Drivers in work gloves pump a strap ratchet by this piece, with up to 500 N, in sun, rain and frost. It sits on a steel tube of 12 mm outside diameter, between two flat plates 73.2 mm apart whose ends are rounded to a 9.5 mm radius about the tube's axis. It slides on from one end before the second plate goes on and may roll on the tube. It should not stand out beyond the plates. The yearly number is 100,000.

The tube carries the load, so the grip only has to be comfortable and cheap: a plain sleeve moulded in black polypropylene. The grade must be an impact copolymer, as homopolymer turns brittle at about 0 °C, and the black must be carbon black, which shields it from the sun.

It is 18.5 mm across, just inside the plates' 19 mm ends. At 72.2 mm long it has 0.5 mm of play at each end, 1 mm in all, and can roll in hot sun too: from 20 to 70 °C it grows about 0.5 mm more than the steel tube, which leaves about 0.5 mm. With only 0.2 mm at each end it would be about 0.1 mm too long at 70 °C and bind between the plates. The outer edges are rounded to 0.8 mm where the hand meets them.

The bore is the moulding problem. One long core would need draft in a single direction and would leave one end loose on the tube. Two slides that meet in the middle halve that: the bore is 12.2 mm at mid-length and opens by 0.5° a side to about 12.8 mm at the ends. The wall stays between 2.8 and 3.2 mm, even enough to cool without sinks. The mould parts along the grip's length, so the outside needs no draft.

The part in OpenSCAD (millimetres):

```openscad
// Grip.

$fn = 96;

PLAY = 0.2;
END_PLAY = 0.5;  // at each end: in hot sun the grip grows more than its tube
SIDE_PLAY = 0.3;
FRAME_T = 3;
INNER = 54;  // takes 50 mm webbing to EN 12195-2
WHEEL_T = 3;
GRIP_D = 18.5;
GRIP_DRAFT = 0.5;
TUBE_D = 12;  // inside the grip
CHEEK_Y = INNER / 2 + FRAME_T;
PLATE_Y = CHEEK_Y + 2 * (WHEEL_T + SIDE_PLAY);

half = PLATE_Y - END_PLAY;
draft = half * tan(GRIP_DRAFT);
bore = (TUBE_D + PLAY) / 2;
fillet = 0.8;
eps = 0.01;

module grip() {
    rotate_extrude()
        difference() {
            offset(r = fillet)
                offset(delta = -fillet)
                    translate([0, -half])
                        square([GRIP_D / 2, 2 * half]);
            // bore, narrowest at mid-length
            polygon([
                [-eps, -half - eps],
                [bore + draft, -half - eps],
                [bore + draft, -half],
                [bore, 0],
                [bore + draft, half],
                [bore + draft, half + eps],
                [-eps, half + eps]
            ]);
        }
}

grip();
```
